A control cabinet needs a bottom that keeps out dust and carries loose cables. It goes up against the underside of a frame 700 × 480 mm outside, built of 40 mm slot profile, and must not show beyond it. From the frame's centre, four 40 mm square posts run on downward at (±330, ±220). Four spacer sleeves of 18 mm diameter pass through at (±330, ±140). The profiles' slots run along y = ±220 and x = ±330 and take M6 screws. An M5 earth connection is wanted at (−230, 40), with bare metal round it. The load is a few kilograms of cable. Sixty cabinets are built a year.

The earth connection wants bare metal and nobody sees this face, so I use galvanised sheet, laser-cut and left uncoated. That saves a coating step and masking.

The sheet is 696 × 476 mm, 2 mm inside the frame all round. Its corners are cut away to clear the posts by 1 mm, and 20 mm holes clear the sleeves by 1 mm; 8 mm of sheet remains outside each. At 1.52 mm thick it weighs about 3.9 kg. Six M6 screws hold it, two along each long side at x = ±200 and one in the middle of each short side, all on the slots' centre lines. Their holes are 6.6 mm. A 5.5 mm hole takes the earth screw. The frame lies above the sheet, so only the six screws carry it. Taken as a strip 440 mm long between the two rows of screws, the sheet with 3 kg of cable on it sags about 2 mm in the middle, which does no harm. But its edges also open by some tenths of a millimetre between the screws. To keep dust out, it needs a self-adhesive foam strip, 8 mm wide and 3 mm thick, on its upper face along the frame's inner edge, before it goes up.

CAD program (OpenSCAD, mm):

```openscad
// Floor panel.

$fn = 96;

SIDES = [-1, 1];
CLEARANCE = [[3, 3.4], [4, 4.5], [5, 5.5], [6, 6.6], [8, 9]];
PROFILE = 40;
PROFILE_R = 2;
HALF = PROFILE / 2;
CABINET_W = 700;
CABINET_D = 480;
POST_X = CABINET_W / 2 - HALF;
POST_Y = CABINET_D / 2 - HALF;
FOOT_STAY = 80;
FOOT_SPACER_D = 18;
FOOT_STAYS = [for (s = SIDES, t = SIDES) [s * POST_X, t * (POST_Y - FOOT_STAY)]];
SHEET = 1.52;
FLOOR_EARTH = [-230, 40];
FLOOR_SCREWS = [
    for (s = SIDES, t = SIDES) [s * 200, t * POST_Y],
    for (s = SIDES) [s * POST_X, 0]
];

module rounded_square(size, r) {
    offset(r = r)
        square(size - 2 * r, center = true);
}

module panel_profile() {
    difference() {
        square([CABINET_W - 4, CABINET_D - 4], center = true);

        for (s = SIDES, t = SIDES)
            translate([s * POST_X, t * POST_Y])
                rounded_square(PROFILE + 2, PROFILE_R);

        for (p = FLOOR_SCREWS)
            translate(p)
                circle(d = lookup(6, CLEARANCE));

        for (p = FOOT_STAYS)
            translate(p)
                circle(r = FOOT_SPACER_D / 2 + 1);

        translate(FLOOR_EARTH)
            circle(d = lookup(5, CLEARANCE));
    }
}

translate([0, 0, -SHEET])
    linear_extrude(height = SHEET)
        panel_profile();
```
